- Two of these carry the jaws of a bottle gripper; 6,000 a year.
- Datum: centre of the inner link's pin, y pointing forward, the bottle toward −x.
- Two links hold it by 5 mm pins, at (0, 0) and (16, −18) mm. It must turn freely on both.
- Each link is a fork with 14 mm between its cheeks. An 11 mm wide spacer begins 18 mm behind each pin. The links swing from 7° to 60° outward from straight ahead.
- The jaw's flat back, 26 mm long, lies on the plane x −1 mm, centred at y 40 mm. It has M4 threads 5 mm deep at y 33 and 47 mm, for 12 mm screws.
- Gripping presses 40 N on the jaw. Levering off a crown cap may put 100 N on it from any side, at the bottle's axis, 38 mm from the jaw's back.
- It gets wet with beer and is wiped down.

The pins are offset and the jaw sits well ahead of them, so the shape is a flat plate with a broad root and a narrow shank. I mill the outline from 6061-T6 flat bar, turn the piece over and face it to 13.6 mm. That leaves 0.2 mm to each cheek of the forks.

The pin holes are 5.05 mm, so that the finger turns on its pins. The rear edge slants from one pin to the other and stays short of the spacers behind them.

The shank is 7 mm thick, from x −1 to 6 mm. A 12 mm screw through it fills the jaw's 5 mm of thread. A pull along y acts 41 mm from the shank's middle. The 4.5 mm screw holes leave 9.1 mm of its width: 100 N × 41 mm over 9.1 × 7² / 6 = 74 mm³ gives 55 MPa, a fifth of the 275 MPa or so at which 6061-T6 yields.

Where the root narrows into the shank the inner corner has a 12 mm radius, which a stout cutter can follow. Anodising stands up to beer and wiping.

The part in CadQuery (millimetres):

```python
"""Finger. Its origin is the inner link's pin."""

import cadquery as cq

CLEAR = {2.5: 2.9, 3: 3.4, 4: 4.5, 5: 5.5, 6: 6.6, 8: 8.5}
RUN = 0.05

OUTER_PIVOT = (27, 120)
INNER_PIVOT = (11, 138)
PIVOT_D = 5
FINGER_T, FINGER_FACE, FINGER_TIP, FINGER_REACH = 13.6, -1, 7, 55
JAW_AT = 40
JAW_SCREWS = (-7, 7)
FINGER_PIN = (OUTER_PIVOT[0] - INNER_PIVOT[0], OUTER_PIVOT[1] - INNER_PIVOT[1])

x, y = FINGER_PIN
# u, v, fillet radius
corners = [
    (-6, -2, 5),
    (x - 1, y - 8, 5),
    (x + 8, y - 1, 5),
    (FINGER_FACE + FINGER_TIP, 26, 12),
    (FINGER_FACE + FINGER_TIP, FINGER_REACH, 4),
    (FINGER_FACE, FINGER_REACH, 0),
    (FINGER_FACE, 16, 12),
]

finger = (
    cq.Workplane("XY")
    .polyline([(u, v) for u, v, size in corners])
    .close()
    .extrude(FINGER_T / 2, both=True)
)
for u, v, size in corners:
    if size:
        finger = finger.edges(cq.selectors.NearestToPointSelector((u, v, 0))).fillet(size)

pins = (
    cq.Workplane("XY")
    .pushPoints([(0, 0), FINGER_PIN])
    .circle((PIVOT_D + RUN) / 2)
    .extrude(FINGER_T, both=True)
)
screws = (
    cq.Workplane("YZ")
    .pushPoints([(JAW_AT + along, 0) for along in JAW_SCREWS])
    .circle(CLEAR[4] / 2)
    .extrude(2 * FINGER_TIP, both=True)
)

result = finger.cut(pins).cut(screws)
```
